The motor of a model tank drives this wheel, which turns a gear through that gear's springy fingers and lets them ratchet when a track jams. z is measured from the motor plate's inner face.
- Motor pinion: brass, module 0.6, 10 teeth, shift +0.4, 16.5 mm away, z 2.4 to 5.5. Ratio 10:45.
- It turns on the gear's acetal hub, 5.5 across.
- Four fingers at z 3.8 to 5.5. Their bodies reach a radius of 9.75 and their tips 10.55, with 32 degree flanks, at 70 and 110 degrees either side of one line.
- Below it: a bush flange, 7 across, with its face at z 1.0; and a screw head, 5 across, centred 8 mm from the axis, top at z 2.1.
- Torque up to about 0.1 N m, 3,600 rpm, greased once.
- Nothing above z 5.5. 40,000 a year.

Nylon is tough under the ratcheting fingers and quiet against a brass pinion, so the wheel is moulded in PA6.

The 45 teeth are 2.8 mm wide, with a shift of -0.4 to suit the pinion. The clutch fits inside them, in a hollow of 10 mm radius that clears the fingers' bodies by 0.25. Eighteen notches, 20 degrees apart, take all four tips at once. They are 0.05 deeper than the tips reach, so the flanks carry the load. Between notch and tooth root 1.9 mm of rim remains.

The hollow's floor lies 0.15 below the fingers. The wheel turns on the gear's hub in a 5.85 bore.

A hub 10 across reaches down to 0.15 from the bush's flange and takes the end thrust. It is wider than the flange so that the moulding gate can sit on its end, outside the rubbing face. That leaves 0.5 mm to the screw head beside it.

The model, in CadQuery:

```python
"""Clutch wheel. The first wheel turns on the hub of the first gear, and drives it through the notches in its rim: a blocked track makes the fingers ratchet."""

from math import acos, cos, degrees, pi, radians, sin, sqrt, tan
import cadquery as cq

DRAFT = 0.6  # on moulded walls
LEAN = tan(radians(DRAFT))
GEAR_ROOM = 20.8
STAGES = [(0.6, 10, 45, 0.4), (0.8, 14, 36, 0.3), (0.8, 14, 36, 0.3), (1.0, 15, 25, 0.3)]  # module, pinion, wheel, shift
LAYERS = [(2.7, 5.5), (6.3, 8.8), (9.5, 13.3), (14.1, 19.6)]  # each stage's wheel, from the inner plate
BACKLASH = 0.12
BUSH_FLANGE = 1.0
GEAR_HUB_R = 2.75
GEAR_WEB = 1.7
GEAR_FLOAT = 0.15
GEAR_ENDS = (BUSH_FLANGE + GEAR_FLOAT, GEAR_ROOM - BUSH_FLANGE - GEAR_FLOAT)
CLUTCH_R = 10.0
CLUTCH_NOTCHES = 18
CLUTCH_BITE = 0.55
CLUTCH_FLANK = 32
FINGER_ANGLE = 70
CLUTCH_HUB_D = 10.0  # leaves room for the gate outside the flange of the bush that it runs against


def toward(point, length, angle):
    return point[0] + length * cos(radians(angle)), point[1] + length * sin(radians(angle))


def involute(module, teeth, shift, z):
    """A spur gear of 20 degrees with a tooth on +x."""
    pitch, pressure = module * teeth / 2, radians(20)
    base, tip, root = pitch * cos(pressure), pitch + module * (1 + shift), pitch - module * (1.25 - shift)
    roll = lambda r: sqrt(max(r * r / base ** 2 - 1, 0)) - acos(min(base / r, 1))
    half = lambda r: degrees((module * (pi / 2 + 2 * shift * tan(pressure)) - BACKLASH / 2) / (2 * pitch) + roll(pitch) - roll(r))
    radii = (root, pitch + module * shift, tip)
    profile = cq.Workplane("XY", origin=(0, 0, z)).moveTo(*toward((0, 0), root, -half(root)))
    for k in range(teeth):
        rise, fall = ([toward((0, 0), r, 360 * k / teeth + way * half(r)) for r in radii] for way in (-1, 1))
        if k:
            profile = profile.lineTo(*rise[0])
        profile = profile.threePointArc(rise[1], rise[2]).lineTo(*fall[2]).threePointArc(fall[1], fall[0])
    return profile.close()


def clutch_vee(reach, z):
    """A flank each way, shallow enough that a leading finger doesn't lock itself, with a flat crest at that radius."""
    foot = 0.15 + 1.3 / tan(radians(CLUTCH_FLANK))
    points = [(reach, -0.15), (reach, 0.15), (reach - 1.3, foot), (reach - 1.3, -foot)]
    return cq.Workplane("XY", origin=(0, 0, z)).polyline(points).close()


(module, _, teeth, shift), (z0, z1) = STAGES[0], LAYERS[0]
floor = z1 - GEAR_WEB - GEAR_FLOAT
hub_length = z0 - GEAR_ENDS[0]

hub = cq.Solid.makeCone(
    CLUTCH_HUB_D / 2, CLUTCH_HUB_D / 2 - hub_length * LEAN, hub_length,
    cq.Vector(0, 0, z0), cq.Vector(0, 0, -1),
)

pocket = cq.Workplane("XY", origin=(0, 0, floor)).circle(CLUTCH_R).extrude(z1 - floor)
notch = clutch_vee(CLUTCH_R + CLUTCH_BITE + 0.05, floor).extrude(z1 - floor)
for k in range(CLUTCH_NOTCHES):
    pocket = pocket.union(notch.rotate((0, 0, 0), (0, 0, 1), FINGER_ANGLE + 360 * k / CLUTCH_NOTCHES))

bore = cq.Workplane("XY").circle(GEAR_HUB_R + 0.35 / 2).extrude(z1)

result = (
    involute(module, teeth, -shift, z0)
    .extrude(z1 - z0)
    .union(cq.Workplane(obj=hub))
    .cut(pocket)
    .cut(bore)
)
```
